A sliding clamp holds each end of a knee support bar on a 40 mm chromed column. There are two per frame, so 200 a year. Use the column's axis as datum.

A 19.9 mm steel stud points forward from the clamp at its mid-height, with its inner end 22.5 mm from the axis; the bar hangs on it. The knee pushes 500 N forward along the stud, 40 mm below it, which adds 20 N m of tilt. On the outer side, square to the stud, a hand lever with an M10 × 18 stud and a brass pad presses on the column. One design must serve left and right.

The column is free over 237 mm, and the clamp must travel at least 150 of that. A control cable passes on the inner front side, its surface 32 mm from the axis. At the bottom of the free length its end fitting comes within 29 mm of the axis.

A plain collar turned from S235 hollow bar does the job, with the stud welded on. It is 56 mm across, so it passes the cable's end fitting with 1 mm to spare, and 56 mm high, which leaves 181 mm of travel. That height spreads the 20 N m tilt: over about 37 mm between the pressure points it is 540 N on the column.

The stud sits in a flat-bottomed 20 mm seat, 5.5 mm deep, which locates it for welding. Only 2.3 mm of wall remains under the seat and welding pulls the ring, so the 40.3 mm bore and the M10 thread are cut afterwards. The thread passes through 7.8 mm of wall.

Stud seat and thread both lie at mid-height. Turned upside down, the same part puts its lever on the other side, so there is no left and right version.

The model, in FreeCAD:

```python
"""Knee clamp."""

import FreeCAD as App
import Part
from FreeCAD import Vector

X = Vector(1, 0, 0)
Y = Vector(0, 1, 0)
LOWER_D = 40
CLAMP_D = 50
LEVER_THREAD = 10  # of the clamp levers
STUD_D = 20
STUD_SEAT = 22.5
KNEE_CLAMP_D = 56
KNEE_CLAMP_H = 56


def ring(outer, inner, length, lead):
    """A ring standing on z = 0, with a lead-in chamfer on its four rims."""
    body = Part.makeCylinder(outer / 2, length).cut(Part.makeCylinder(inner / 2, length))
    rims = [e for e in body.Edges if isinstance(e.Curve, Part.Circle)]
    return body.makeChamfer(lead, rims)


def drill(shape, at, way, d, depth):
    return shape.cut(Part.makeCylinder(d / 2, depth, at, way))


part = ring(KNEE_CLAMP_D, LOWER_D + 0.3, KNEE_CLAMP_H, 0.8).translated(Vector(0, 0, -KNEE_CLAMP_H / 2))
part = drill(part, Vector(-STUD_SEAT, 0, 0), -X, STUD_D, CLAMP_D)
part = drill(part, Vector(0, -KNEE_CLAMP_D / 2, 0), Y, LEVER_THREAD, 12)

result = part
Part.show(result)
```
